- Main right-hand member of a wheelbarrow frame: carries the load between wheel and hand, props the tray's front rim, and is the skid when the barrow tips forwards.
- Datum, mm: x from the mid-plane, y back from the axle, z from the ground. Axle at z 200, tyre 400 diameter.
- Tray floor rests on it at z 334, y 205 to 692.
- Cross bearers meet its inner side, x 136, at y 365 and 600.
- Wheel strut joins from below and inside at y 0; a leg joins inside at y 132.
- Cross tube passes beneath at y 758, its top at z 302.
- Rim bar's underside: z 761, y -284, x up to 220.
- Hand at x 349, y 1236, z 661; the stretch-on grip has a 30 mm bore, 112 deep.
- Loads: 387 N up at the hand, 1,000 N down spread over the floor.
- Urine, mud, outdoors; must not rust from inside.
- 4,000 a year.

The load on the floor decides the section. It bends the rail with 387 x 0.544 + 387²/(2 x 2,053) = 247 N·m. Tube of 31.75 x 1.6 mm gives 227 MPa, which asks for S355. The same diameter stretches the 30 mm grip by 6 %.

One tube makes the whole path with four bends, all at 95 mm, three diameters, so one bending die does them. The front bend is the skid: round, 281 mm above the ground when parked, and down on it after about 55° of tipping.

The top is pressed flat, 49 mm wide and 34 mm long, to give the rim bar a long seam.

Hot-dip zinc protects the bore as well as the outside. The flat closes the top end, so a 10 mm vent sits just below it, on the rear side. Two smaller vents follow round the outside of the front bend, and a 6 mm drain opens at that bend's lowest point.

CAD program (CadQuery, mm):

```python
"""Right rail."""

from math import pi, sin, tan
import cadquery as cq

WALL = 4  # the tray's mean wall; its underside, which meets the frame, is the exact side
BRIM_Y = -307
BRIM_Z = 772
BRIM_FALL = 2
BRIM_PLANE = cq.Plane(cq.Location((0, BRIM_Y, BRIM_Z), (1, 0, 0), -BRIM_FALL))
BAR_T = 6.35
RAIL_D, TUBE_WALL, BEND_R = 31.75, 1.6, 95
RAIL_X, RAIL_Z, WAIST_Y, KNEE_Y = 152, 318, -60, 835
NOSE, WRIST, HANDLE_END = cq.Vector(178, -347, 283), cq.Vector(328, 1098, 672), cq.Vector(357, 1290, 657)
UPRIGHT_TOP, FLAT_L = BRIM_PLANE.toWorldCoords((187, 23, -WALL - BAR_T - 0.6)), 34  # pressed flat; its inner front corner meets the rim bar
RAIL = [UPRIGHT_TOP, NOSE, cq.Vector(RAIL_X, WAIST_Y, RAIL_Z), cq.Vector(RAIL_X, KNEE_Y, RAIL_Z), WRIST, HANDLE_END]
RAIL_VENTS = [(100, (0, 1, 0), 10), (374, (0, -1, 0), 4), (441, (0, -1, -1), 6)]  # the first, behind the upright
RAIL_DRAIN = (520, (0, 0, -1), 6)
RAIL_HOLES = [*RAIL_VENTS, RAIL_DRAIN]


def centre_line(corners):
    edges, start = [], corners[0]
    for before, corner, after in zip(corners, corners[1:], corners[2:]):
        back, on = (before - corner).normalized(), (after - corner).normalized()
        half = back.getAngle(on) / 2
        bend_start = corner + back * (BEND_R / tan(half))
        bend_mid = corner + (back + on).normalized() * (BEND_R / sin(half) - BEND_R)
        bend_end = corner + on * (BEND_R / tan(half))
        edges.append(cq.Edge.makeLine(start, bend_start))
        edges.append(cq.Edge.makeThreePointArc(bend_start, bend_mid, bend_end))
        start = bend_end
    edges.append(cq.Edge.makeLine(start, corners[-1]))
    return cq.Wire.assembleEdges(edges)


def tube_plane(corners, distance, way):
    """A plane on the tube's centre line, with x along the tube and z out through its wall."""
    line = centre_line(corners)
    at, along = line.positionAt(distance / line.Length()), line.tangentAt(distance / line.Length())
    way = cq.Vector(way)
    return cq.Plane(at, along, way - along * way.dot(along))


def slot(workplane, width, height):
    x, r = (width - height) / 2, height / 2
    return (
        workplane.moveTo(-x, -r)
        .lineTo(x, -r)
        .threePointArc((x + r, 0), (x, r))
        .lineTo(-x, r)
        .threePointArc((-x - r, 0), (-x, -r))
        .close()
    )


def flat_to_round(wall):
    return (
        slot(cq.Workplane(flat_end), flat_w - 2 * wall, 2 * TUBE_WALL - 1.9 * wall)
        .workplane(offset=1.2 * RAIL_D)
        .circle(RAIL_D / 2 - wall)
        .loft()
    )


down = (NOSE - UPRIGHT_TOP).normalized()
across = cq.Vector(1, 0, 0) - down * down.x
top = cq.Plane(UPRIGHT_TOP, across, down)
flat_end = cq.Plane(UPRIGHT_TOP + down * FLAT_L, across, down)
flat_w = pi * (RAIL_D - TUBE_WALL) / 2 + TUBE_WALL
round_again = cq.Plane(UPRIGHT_TOP + down * (FLAT_L + 1.2 * RAIL_D), across, down)
path = centre_line([round_again.origin, *RAIL[1:]])

tube = cq.Workplane(round_again).circle(RAIL_D / 2).circle(RAIL_D / 2 - TUBE_WALL).sweep(path)
rail = (
    slot(cq.Workplane(top), flat_w, 2 * TUBE_WALL)
    .extrude(FLAT_L)
    .union(flat_to_round(0))
    .cut(flat_to_round(TUBE_WALL))
    .union(tube)
)
for distance, way, d in RAIL_HOLES:
    rail = rail.cut(cq.Workplane(tube_plane(RAIL, distance, way)).circle(d / 2).extrude(RAIL_D))

result = rail
```
